This screw raises and lowers a 5 kg weld column by hand, for setting up only. It hangs in a fixed bracket. Use the bracket's underside as datum.

The bracket is 8 mm thick with an 8.1 mm bore, and a 1 mm shim lies on top. The hand knob starts at 9 above. It has an 8.1 mm bore, 23 deep, and a 3 mm cross hole at 23 above. Below the bracket, an M8 nut travels with the column, its middle going from 30 to 105 below. The nut is 12 mm across. The screw runs in a channel that is 15 wide and ends 126 below.

The column must stay where it is when nobody holds the knob. While welding, the head can push it up with 150 N net, and the screw must not rise. Make 200 a year.

The nut fixes M8. With its 1.25 pitch the lead angle is about 3 degrees, so the column's 50 N can't turn the screw back.

It is 8 mm drawn rod in free-cutting steel, 145 long, from 115 below the datum to 30 above. The rod's own surface is the journal in the bracket, so nothing but a groove has to be turned there. The thread covers the lower 100 mm, which takes in the nut's travel with 4 mm or more to spare at each end.

Downward load goes through the knob onto the shim. Against the upward push, a groove 0.8 wide and 6 in diameter takes an E-clip right under the bracket. The push ends at the groove's lower wall, which has 22 mm²; if the clip bears on only a third of it, that is 150 / 7.3 = 21 MPa, little for this steel. The groove's 28 mm² core carries only the column's weight, 50 / 28 = 1.8 MPa. A 3 mm cross hole lines up with the knob's for a pin, and both ends are chamfered, to start the nut below and the knob above.

CAD program (FreeCAD, mm):

```python
"""Height screw, with its lower end on z = 0; the datum, the bracket's underside, is at z = 115."""

import FreeCAD as App
import Part
from FreeCAD import Vector

RIGHT = Vector(1, 0, 0)
LEAD_IN = 0.5
DOVE_Z = 930
DOVE_L = 170
RAIL_TOP = DOVE_Z + DOVE_L
LIFT_D = 8
LIFT_Z = 985
LIFT_L = 145
BRACKET = (22, 27.5, 8)
E_CLIP, GROOVE_W, SHIM = (6, 12, 0.7), 0.8, (8.1, 12, 1)  # DIN 6799 clip
LIFT_PIN = (3, 12)
LIFT_PIN_Z = 14
LIFT_KNOB_Z = RAIL_TOP + BRACKET[2] + SHIM[2]


def ring(bore, outside, height):
    return Part.makeCylinder(outside / 2, height).cut(Part.makeCylinder(bore / 2, height))


groove, clip = RAIL_TOP - LIFT_Z, E_CLIP[0] / 2
piece = Part.makeCylinder(LIFT_D / 2, LIFT_L)
piece = piece.makeChamfer(LEAD_IN, [e for e in piece.Edges if isinstance(e.Curve, Part.Circle)])

# for the E-clip under the bracket
piece = piece.cut(ring(2 * clip, LIFT_D + 2, GROOVE_W).translated(Vector(0, 0, groove - GROOVE_W)))

pin_z = LIFT_KNOB_Z + LIFT_PIN_Z - LIFT_Z
piece = piece.cut(Part.makeCylinder(LIFT_PIN[0] / 2, 2 * LIFT_D, Vector(-LIFT_D, 0, pin_z), RIGHT))

result = piece
Part.show(result)
```
